A sliding tube inside a vacuum nozzle must neither fall out nor turn, and one small pin sees to both. Distances are radial, in mm from the nozzle's axis.

The pin sits in the stainless body, in a straight hole of 2.2 H6 that runs from the 1.6 guide bore out to the surface at 5, with a mouth countersunk to 2.6. The tube's wall lies between 1.0 and 1.594 and has a slot 1.2 H8 wide, which slides past the pin by up to 2.5, twice per pick, dry, for two million picks.

Turning play must be as small as the fits allow. A knock on the nozzle can load the pin sideways in the slot with about 45 N. Air flows through the tube's 2.0 bore, and 1.7 of it must stay clear. The hole must end up airtight, and nobody will ever take the pin out. 5,000 a year, washed weekly at 60 °C.

Because the pin stays in for good, a press fit can hold it and plug the hole at once. The head is 2.212, up to 0.012 tight, and 1.7 long with a 0.3 lead-in. Sunk 1.5 below the surface, it ends at 1.8, clear of the moving tube.

The nose is 1.19, only 0.01 under the slot at the tightest. It is 0.9 long and ends at 0.9 from the axis, so its full width bears on the slot's sides from 1.0 to 1.48, and only its 0.1 end chamfer enters the passage. That leaves 1.9 clear.

With 45 N acting about 0.55 from the head, the nose bends at 45 × 0.55/0.165 = 150 MPa. Wear matters more than strength, so I use 440C, turned and hardened to 56 HRC. Head and nose are ground in one plunge, which keeps them on one axis; any offset would turn the tube.

The model, in build123d:

```python
"""Stop pin, nose up: z = 0 is the head's inner end, 1.8 from the nozzle's axis, and +Z points to that axis."""

from math import radians, tan
from build123d import *

SLOT_PLAY = 0.01  # pin's nose in the slot; 0.028 at the most
PIN_PRESS = 0.012  # in the softer body; 0.002 at the least
EDGE = 0.1  # broken edges
LEAD, LEAD_ANGLE = 0.3, 20  # lead-in of the head's press fit
LEAD_DROP = LEAD * tan(radians(LEAD_ANGLE))
PIN_HOLE_D = 2.2
SLOT_W = 1.2  # through one wall; keys the tube and keeps it in
NOSE_D = SLOT_W - SLOT_PLAY
HEAD_D, HEAD_L = PIN_HOLE_D + PIN_PRESS, 1.7
NOSE_L = 0.9  # leaves 1.9 of the tube's 2.0 bore clear


def corners(sketch, *points):
    """The vertices of a half section that lie at the given (radius, height) points."""
    return [sketch.vertices().sort_by_distance((*point, 0))[0] for point in points]


head, nose = HEAD_D / 2, NOSE_D / 2
with BuildPart() as pin:
    with BuildSketch(Plane.XZ) as half:
        Polygon((0, -HEAD_L), (head, -HEAD_L), (head, -LEAD), (head - LEAD_DROP, 0),
                (nose, 0), (nose, NOSE_L), (0, NOSE_L), align=None)
        chamfer(corners(half, (nose, NOSE_L)), EDGE)
    revolve(axis=Axis.Z)

result = pin.part
```
